Under the floor-mounted base of a welding robot, this cover closes the room where the supply cables loop, and keeps out dust and splashes to IP54. The base offers a Ø322 recess, 12 mm deep from the floor, whose flat floor surrounds a Ø290 opening, and a 1 mm rubber ring squeezed to 0.8 mm lies between the two. Nothing rests on the cover, but it and all that holds it must stay off the cell's floor plate, and fitters take it off to reach the cables when the robot has been lifted off the floor; 400 a year.

A flat disc does the job, so it is laser cut from 3 mm DC01 and zinc plated, with no bends or tooling. At Ø320 it drops into the recess with 1 mm all round.

The seat is a ring only 16 mm wide. Twelve holes for M5 on Ø305 run along its middle and leave 4.75 mm of sheet outside each hole, and as much seal inside it. They stand 305π / 12 = 80 mm apart, close enough for a 3 mm sheet to press on the rubber between them.

Low button heads keep the stack short: 0.8 mm of rubber, 3 mm of sheet and 2.75 mm of head take 6.55 of the 12 mm, so 5.45 mm remain to the floor. The tightness is still to be tested.

The part in CadQuery (millimetres):

```python
"""Bottom cover."""

import cadquery as cq

CLEAR = {3: 3.4, 4: 4.5, 5: 5.5, 6: 6.6, 8: 9, 10: 11, 14: 15.5, 16: 18}

BOTTOM_D, BOTTOM_SHEET = 320, 3  # a cover shuts the cables' room

thickness = BOTTOM_SHEET

sheet = (
    cq.Workplane("XY")
    .circle(BOTTOM_D / 2)
    .extrude(thickness)
    .faces(">Z")
    .workplane(origin=(0, 0, thickness))
    .polarArray(305 / 2, 0, 360, 12)
    .hole(CLEAR[5])
)

result = sheet
```
